On top of the robot's head sits a housing for a camera and a microphone array. It is the highest point of the robot, so it takes the shove that we design for: 60 N sideways.

Datum: the top of the head's black brim and its axis. A raised bead on the brim, 128.4 mm across inside, locates the housing. Inside stands a steel bracket with three upright tabs, 57 degrees either side of the front and at the rear. Their outer faces are 61 mm from the axis at the foot and lean inward by 1 degree; each has M2.5 threads 20 and 42 mm up. The camera looks forward at 30 mm. A separate hood, with a flange 42 mm wide and 54 mm high with round ends, is bonded on from outside round its opening. The microphone array, 72 mm across and 6 mm thick, sticks under the roof and must hear all round. Keep the housing under 100 mm high. It should match the brim, which is glossy; 500 a year.

This is a cap, 128 mm across and 76 mm high, with walls of 2.5 mm. Moulded in black ABS it comes out glossy and needs no paint.

The sides lean 1 degree, which releases the mould and matches the tabs inside. Six 2.9 mm holes meet the threads. They are drilled in a jig, because they point three ways and would each need a slide. If one tab's two screws took the whole 60 N, each would press 30 N on 2.5 x 2.5 mm of plastic, 5 MPa.

The lens opening is 36 x 48 mm, 3 mm smaller all round than the hood's flange, which leaves a rim to bond to. It does get a slide, as it is large and shaped.

The roof's edge is bevelled and rounded, but the roof stays flat to about 42 mm from the axis, so the 36 mm radius array seals against it. Seventy-two 3 mm ports in three circles let sound in from every side.

The model, in CadQuery:

```python
"""Turret."""

import math
import cadquery as cq

thin_wall = 2.5
draft = 1
clear = {2.5: 2.9, 3: 3.4, 4: 4.5, 5: 5.5, 6: 6.6, 8: 9}
turret_d, turret_h, turret_cap = 128, 76, (13, 9)  # the cap's bevel: across, high
lens_z = 30
lens_w = 42
lens_h = 54
turret_screw_angles, turret_screw_z = (-57, 57, 180), (20, 42)  # from the front
microphone_port = 3
microphone_rings = ((30, 30), (24, 24), (18, 18))


def tan(degrees):
    return math.tan(math.radians(degrees))


def turret_body(inset):
    (across, high), r = turret_cap, turret_d / 2
    crease = (r - (turret_h - high) * tan(draft), turret_h - high)
    crown = (crease[0] - across, turret_h)
    # each corner moves inward along the bisector of its two sides
    wall, bevel = math.radians(draft), math.pi / 2 - math.atan2(high, across)
    middle, half = (wall + bevel) / 2, (bevel - wall) / 2
    shift = inset / math.cos(half)
    crease = (crease[0] - shift * math.cos(middle), crease[1] - shift * math.sin(middle))
    crown = (crown[0] - inset * math.tan((math.pi / 2 - bevel) / 2), turret_h - inset)
    bottom = -1 if inset else 0
    foot = (r - bottom * tan(draft) - inset / math.cos(wall), bottom)
    return (
        cq.Workplane("XZ")
        .polyline([(0, bottom), foot, crease, crown, (0, crown[1])])
        .close()
        .revolve(360, (0, 0), (0, 1))
        .edges(cq.selectors.NearestToPointSelector((0, 0, crease[1])))
        .fillet(3 - inset)
        .faces(">Z")
        .edges()
        .fillet(24 - inset)
    )


def lens_prism(grow, start=45, depth=25):
    return (
        cq.Workplane("XZ", origin=(0, -start, lens_z))
        .slot2D(lens_h + 2 * grow, lens_w + 2 * grow, 90)
        .extrude(depth)
    )


turret = turret_body(0).cut(turret_body(thin_wall)).cut(lens_prism(-3))

for r, count in microphone_rings:
    ports = (
        cq.Workplane("XY", origin=(0, 0, turret_h - 4))
        .polarArray(r, 0, 360, count)
        .circle(microphone_port / 2)
        .extrude(5)
    )
    turret = turret.cut(ports)

for z in turret_screw_z:
    r = turret_d / 2 - z * tan(draft)
    screw = cq.Workplane("XZ", origin=(0, 4 - r, z)).circle(clear[2.5] / 2).extrude(6)
    for angle in turret_screw_angles:
        turret = turret.cut(screw.rotate((0, 0, 0), (0, 0, 1), angle))

result = turret
```
